A lobby robot's two sprung wheels are linked by a roll bar, which turns in two bearings on a steel shelf. The bar has bent legs and cannot be threaded through a closed bore, so each bearing is split on the bar's axis. This piece is one half.

- Bar: 8 mm diameter, axis 12 mm above the shelf. It swings up to 10 degrees each way, now and then.
- Shelf: two M4 threads, 8.5 mm either side of the bar's axis, on a line square to it.
- The bar is straight for only 7 mm outboard of that line.
- A battery stands 14 mm from the bar's axis on one side.
- Load: 250 N up or down on each bearing.
- Dry, indoors, no greasing.
- 800 halves a year.

The bar moves slowly and seldom, so a plain nylon bearing will do. At 800 a year, sintered PA12 needs no tool and runs dry on steel.

The block is 12 mm high, which puts the bar at its height when the half stands on the shelf. Turned over, the same piece is the upper half, so there is only one part to stock. It is 12 mm long, within the straight part of the bar, and 26 mm wide, which leaves 1 mm to the battery.

The half bore has a radius of 4.1 mm, for 0.1 mm of play all round. Two 4.5 mm holes let long M4 screws clamp both halves to the shelf. Over the bore 7.9 mm of nylon remains. With 250 N in the middle of the 17 mm between the screws, it bends at 250 × 17 / 4 / 125 = 8.5 MPa, which PA12 bears easily. The pressure on the bar is 250 / (8 × 12) = 2.6 MPa.

The part in CadQuery (millimetres):

```python
"""Bar saddle. Half of a bearing for the roll bar.

Drawn as the lower half: the bar's axis is the x axis, and the shelf lies at z = -12.
"""

import cadquery as cq

SHELF_Z, SHELF_T = 90, 6
CLEAR = {3: 3.4, 4: 4.5, 5: 5.5, 6: 6.6, 8: 9}
ROLL_BAR_D = 8
BAR_Z = 108
SADDLE = (12, 26, BAR_Z - SHELF_Z - SHELF_T)
SADDLE_SCREW_Y = 8.5


bar = cq.Workplane("YZ").circle(ROLL_BAR_D / 2 + 0.1).extrude(SADDLE[0], both=True)

result = (
    cq.Workplane("XY")
    .rect(SADDLE[0], SADDLE[1])
    .extrude(-SADDLE[2])
    .pushPoints([(0, SADDLE_SCREW_Y), (0, -SADDLE_SCREW_Y)])
    .hole(CLEAR[4])
    .cut(bar)
)
```
